A 160 mm dial gauge needs a housing that keeps out wires and other solid objects of 1 mm and more (IP40) and holds the cover and connector; the gauge hangs on its stem, so the housing should be light, and 10,000 are made a year. Seen from the front, with the dial axis as origin and depth z from the floor's outer face: a support inside takes M4 screws at (0, 0) and (±10.5, -47); the stem's seal needs a 25 mm hole in the wall, straight down at z 14; a connector block, whose corners reach 68 mm from the axis, sits on the back with four M2.5 screws on a 22 mm square round (0, 50.5), and its leads need a 10 mm grommet hole at (0, 44). A bezel of 158.8 mm bore slides over the wall, held by M3 screws at z 24, at 90°, 210° and -30°, into nuts with 4.4 mm pilots, and presses a soft ring gasket, 151 to 157.4 mm across, onto the mouth at z 38.

A round, shallow cup in this number is a drawing job. DC01 steel, 0.6 mm thick, draws easily, takes welded nuts and is painted afterwards.

The outside is 158.4 mm, which leaves 0.2 mm to the bezel all round. The floor is flat out to where the connector block ends, then steps back 3 mm into a rim that stiffens the edge. Two curved ribs, 2 mm high, stiffen the floor at its left and right. The drawing radii are about 3 mm, five times the sheet.

At the mouth the wall turns inward by 3 mm. A bare 0.6 mm edge would cut into the soft gasket; this lip gives it a rounded seat.

All holes are pierced after drawing, so they keep their shape and place. The three nut holes are 4.5 mm, to centre the nuts' pilots for welding.

The part in OpenSCAD (millimetres):

```openscad
// Case. The mouth is curled in as a seat for the gasket.

$fn = 96;
WALL_FN = 360;  // facets round the case
ARC_STEPS = 16; // segments in each rounded corner
eps = 0.01;

SHELL_T = 0.6;
CASE_D = 158.4;
CASE_TOP = 38;
RIM_H = 3;
RIM_FOOT = 69.5;
RIM_CREST = 74;
DRAW_R = 3;
LIP_W = 3;
LIP_R = 1.4;
WELD_NUT_PILOT = 4.5;
RIB_AT = 43.5;
RIB_SPAN = 106;
RIB_W = 10;
RIB_H = 2.5;
RIB_R = 4;
CASE_SCREWS = [[0, 0], [-10.5, -47], [10.5, -47]];
BEZEL_SCREWS = [90, -30, 210];
BEZEL_SCREW_Z = 24;
BLOCK_Y = 50.5;
BASE_PITCH = 22;
BASE_SCREWS = [for (i = [1, -1], j = [-1, 1]) [i * BASE_PITCH / 2, BLOCK_Y + j * BASE_PITCH / 2]];
GROMMET_Y = 44;
GROMMET_D = 10;
STEM_Z = 14;
STEM_HOLE = 25;
// [diameter, x, y]
CASE_HOLES = concat(
    [[GROMMET_D, 0, GROMMET_Y]],
    [for (p = CASE_SCREWS) [4.5, p[0], p[1]]],
    [for (p = BASE_SCREWS) [2.9, p[0], p[1]]]
);
// [diameter, angle, z]
CASE_WALL_HOLES = concat(
    [[STEM_HOLE, 270, STEM_Z]],
    [for (angle = BEZEL_SCREWS) [WELD_NUT_PILOT, angle, BEZEL_SCREW_Z]]
);

function polar(r, angle) = [r * cos(angle), r * sin(angle)];
function xy(p) = [p[0], p[1]];
function unit(v) = v / norm(v);

// The points of corner i: [x, y] stays sharp, [x, y, radius] becomes an arc.
function corner(corners, i) =
    let (n = len(corners), p = corners[i], c = xy(p))
    len(p) < 3 ? [c] :
    let (
        a = unit(xy(corners[(i + n - 1) % n]) - c),
        b = unit(xy(corners[(i + 1) % n]) - c),
        half = acos(a * b) / 2,
        reach = p[2] / tan(half)
    )
    [for (k = [0:ARC_STEPS])
        let (s = k / ARC_STEPS, u = (1 - s) * (1 - s), v = s * s)
        c + reach * (u * a + v * b) / (u + v + 2 * s * (1 - s) * sin(half))];

// A closed profile through corners [x, y] or [x, y, radius].
module profile(corners) {
    polygon([for (i = [0:len(corners) - 1]) each corner(corners, i)]);
}

// The section of a rib, reaching up into the floor.
module ridge(inset) {
    slope = atan2(RIB_H, RIB_W / 2);
    foot = RIB_W / 2 - inset * tan(slope / 2);
    corners = [
        [-RIB_W, inset],
        [-foot, inset, RIB_R + inset],
        [0, inset / cos(slope) - RIB_H, RIB_R - inset],
        [foot, inset, RIB_R + inset],
        [RIB_W, inset]
    ];
    polygon(concat(
        [[-RIB_W, 1]],
        [for (i = [1:3]) each corner(corners, i)],
        [[RIB_W, 1]]
    ));
}

// An arc-shaped rib with round ends.
module rib(inset) {
    rotate([0, 0, -RIB_SPAN / 2])
        rotate_extrude(angle = RIB_SPAN, $fn = WALL_FN)
            translate([RIB_AT, 0]) ridge(inset);
    for (side = [1, -1])
        translate(concat(polar(RIB_AT, side * RIB_SPAN / 2), [0]))
            rotate_extrude()
                intersection() {
                    ridge(inset);
                    translate([0, -RIB_H]) square([RIB_W, 2 * RIB_H]);
                }
}

// The solid within the case's outer skin (inset 0) or its inner skin (inset SHELL_T).
module case_form(inset) {
    shift = inset * tan(atan2(RIM_H, RIM_CREST - RIM_FOOT) / 2);
    wall = CASE_D / 2 - inset;
    rotate_extrude($fn = WALL_FN)
        profile([
            [0, inset],
            [RIM_FOOT + shift, inset, DRAW_R + inset],
            [RIM_CREST + shift, inset - RIM_H, DRAW_R - inset],
            [wall, inset - RIM_H, DRAW_R - inset],
            [wall, CASE_TOP - inset, LIP_R - inset],
            [0, CASE_TOP - inset]
        ]);
    for (angle = [0, 180])
        rotate([0, 0, angle]) rib(inset);
}

difference() {
    case_form(0);
    case_form(SHELL_T);

    // mouth within the curled lip
    translate([0, 0, CASE_TOP - SHELL_T - eps])
        cylinder(r = CASE_D / 2 - LIP_W, h = SHELL_T + 2 * eps, $fn = WALL_FN);

    for (hole = CASE_HOLES)
        translate([hole[1], hole[2], -eps])
            cylinder(d = hole[0], h = SHELL_T + 2 * eps);

    for (hole = CASE_WALL_HOLES)
        rotate([0, 0, hole[1]])
            translate([CASE_D / 2 - 3, 0, hole[2]])
                rotate([0, 90, 0])
                    cylinder(d = hole[0], h = 3 + eps);
}
```
